- Keeps 60 pins from being pulled out of their block when a plug is unmated.
- It lies on the floor of a pocket 100.6 x 18.6 mm, whose floor edges have 0.5 mm fillets. Datum: pocket centre.
- Each pin has a collar resting on the floor, 0.8 mm high, and a tip that rises to 7 mm. The mating socket needs at least 5 mm of bare tip.
- 56 pins with 2.3 mm collars and 1.0 mm tips: 21 each at z = ±5.3, x = -40 to 40, pitch 4; 14 at z = 0, x = -34 to 18.
- Four pins with 3 mm collars and 1.6 mm tips: z = 0, x = -40, 22, 28, 34.
- Two keys, up to 2 mm thick, reach in from the x = -50 end to x = -46.3, at z = ±5.3.
- M2.5 screws at x = ±47 pass through.
- Unmating pulls up to 100 N over all pins. Insulating, 0 to 60 C. 2,000 per year.

Per pin the load is small, 100 / 60 = 1.7 N, so one thin plate over all the collars is enough. Sixty separate clips or press fits would add work and risk splitting the block.

The plate is 99.5 x 17.5 x 1.8 mm, which clears the pocket's fillets. A recess 0.9 mm deep takes each 0.8 mm collar, so the plate lies flat on the floor and can be bonded to it. The 0.9 mm left above the collars holds the pins. The plate's top is at 1.8 mm, so 5.2 mm of each tip stays bare.

Holes are 0.2 mm larger than tips and collars, which lets the plate drop over all 60 pins at once. Two slots clear the keys.

It is injection moulded in glass-filled PBT. Stepped core pins in the mould form each hole with its recess.

CAD program (build123d, mm):

```python
"""Pin retainer. It is bonded to the block's floor and traps the pins' collars.

The brief's z is y here; z runs from the floor toward the pins' tips.
"""

from build123d import *

RUN = 0.2
PLAY = 0.1
M2_5_WIDE = 3.1
MOUTH = 110
SHROUD_L = 105
SHROUD_WALL = 2
POLAR_KEY_L, POLAR_KEY_T = 4, 1.6  # two ribs on one end wall stop a reversed socket 2.5 before the pins
RETAINER_L, RETAINER_H, RETAINER_T = 99.5, 17.5, 1.8
PITCH, ROW, COLUMNS, MOUNT_SPAN = 4, 5.3, 21, 94  # mates with the controller's 60-way rack-and-panel socket
SIGNAL, POWER = (1, 1.8, 2.3, 1.1), (1.6, 2.5, 3, 1.7)
COLLAR_L = 0.8
PIN_XS = [MOUTH / 2 + (k - (COLUMNS - 1) / 2) * PITCH for k in range(COLUMNS)]
SIGNAL_PINS = sorted([(x, z) for x in PIN_XS for z in (-ROW, ROW)] + [(x + PITCH / 2, 0) for x in PIN_XS[1:15]])
POWER_PINS = [(PIN_XS[0], 0)] + [(PIN_XS[17] + k * 1.5 * PITCH, 0) for k in (1, 0, -1)]  # three phases that stand apart, and earth beside the signals


def rod(d, z0, z1, d1=None, mode=Mode.ADD):
    """A round step about z, tapering to d1 if that is given."""
    base = Plane.XY.offset(z0)
    add(Solid.make_cone(d / 2, d1 / 2, z1 - z0, base) if d1 else Solid.make_cylinder(d / 2, z1 - z0, base), mode=mode)


def bore(d, z0, z1, d1=None):
    rod(d, z0, z1, d1, Mode.SUBTRACT)


with BuildPart() as retainer:
    with BuildSketch():
        RectangleRounded(RETAINER_L, RETAINER_H, 1)
    extrude(amount=RETAINER_T, taper=1)
    with Locations(*[(SHROUD_WALL - SHROUD_L / 2, z) for z in (-ROW, ROW)]):
        Box(2 * POLAR_KEY_L + 1, POLAR_KEY_T + 1, 2 * RETAINER_T, mode=Mode.SUBTRACT)
    for (tip, _, collar, _), places in ((SIGNAL, SIGNAL_PINS), (POWER, POWER_PINS)):
        with Locations(*[(x - MOUTH / 2, z) for x, z in places]):
            bore(tip + RUN, 0, RETAINER_T)
            bore(collar + RUN, 0, COLLAR_L + PLAY)
    with GridLocations(MOUNT_SPAN, 0, 2, 1):
        bore(M2_5_WIDE, 0, RETAINER_T)

result = retainer.part
```
